The belt head of a sander rides up and down on a spindle and must not swing round it. A flat tail on the head runs in this guide, which stands on the floor of a dusty well.
- Datum: the tail's centre line, at floor level.
- Tail: cast aluminium, 20 x 6 mm in section. It moves 16 mm vertically, 59 times a minute; its tip goes from 15 mm below the floor to 1 mm above it.
- The floor has a 26 x 10 mm opening for it, and two M4 threads 22 mm either side of the centre, in line with the tail's width.
- The head's body comes down to 17 mm above the floor.
- Side load: up to 82 N across the tail's 6 mm thickness.
- The operator drops the head in from above, without seeing the tail.
- 20,000 a year.

Aluminium slides here in dust and without oil, so I mould the guide in acetal, which wears well and runs dry. It stands 14 mm high, 3 mm below the head's lowest point, because at the top of the stroke the tail's tip is only 1 mm above the floor and every millimetre of guide counts. There about 10 mm of the tail still stands in the slot below the funnel. The slot's draft lets a new guide touch it only at the lower end: once a band 1 mm high has bedded in, 82 N over 20 x 1 mm is 4 MPa, far below acetal's yield of about 65 MPa. The band spreads as it wears. After 10 mm x tan 0.6 degrees = 0.1 mm of wear, which adds as much to the play, it covers the 10 mm, and 82 N over 20 x 10 mm is 0.4 MPa.

The slot measures 21.2 x 6.3 mm at the floor and opens by 0.6 degrees a side for the mould. The play is small across the thickness, where the head would swing, and larger across the width, where it does no harm. The top 2.8 mm flares at 40 degrees into a funnel that finds the tail. A 4 mm base, 56 x 16 mm, takes the two screws in 4.6 mm holes.

The model, in CadQuery:

```python
"""Tail guide."""

import math
import cadquery as cq

TAIL_W = 20
TAIL_T = 6
GUIDE_PITCH = 44
GUIDE_T = 4

SLOT_W = TAIL_W + 1.2
SLOT_T = TAIL_T + 0.3
SLOT_R = 0.5


def tan(angle):
    return math.tan(math.radians(angle))


def slab(length, width, radius):
    return cq.Sketch().rect(length, width).vertices().fillet(radius)


def slot(margin):
    """The tail's slot, grown by a margin all round."""
    return slab(SLOT_W + 2 * margin, SLOT_T + 2 * margin, SLOT_R + margin)


def make_tail_guide():
    base = cq.Workplane("XY").placeSketch(slab(GUIDE_PITCH + 12, 16, 5)).extrude(GUIDE_T, taper=1)
    collar = cq.Workplane("XY").placeSketch(slot(3.6)).extrude(14, taper=1)

    # The slot opens into a funnel that finds the tail
    top = cq.Workplane(cq.Plane(origin=(0, 0, 14), xDir=(1, 0, 0), normal=(0, 0, -1)))
    passage = top.placeSketch(slot(14 * tan(0.6))).extrude(14, taper=0.6, combine=False)
    funnel = top.placeSketch(slot(2.4)).extrude(2.8, taper=40, combine=False)

    return (
        base.union(collar)
        .cut(passage)
        .cut(funnel)
        .rarray(GUIDE_PITCH, 1, 2, 1)
        .circle(2.3)
        .cutThruAll()
    )


result = make_tail_guide()
```
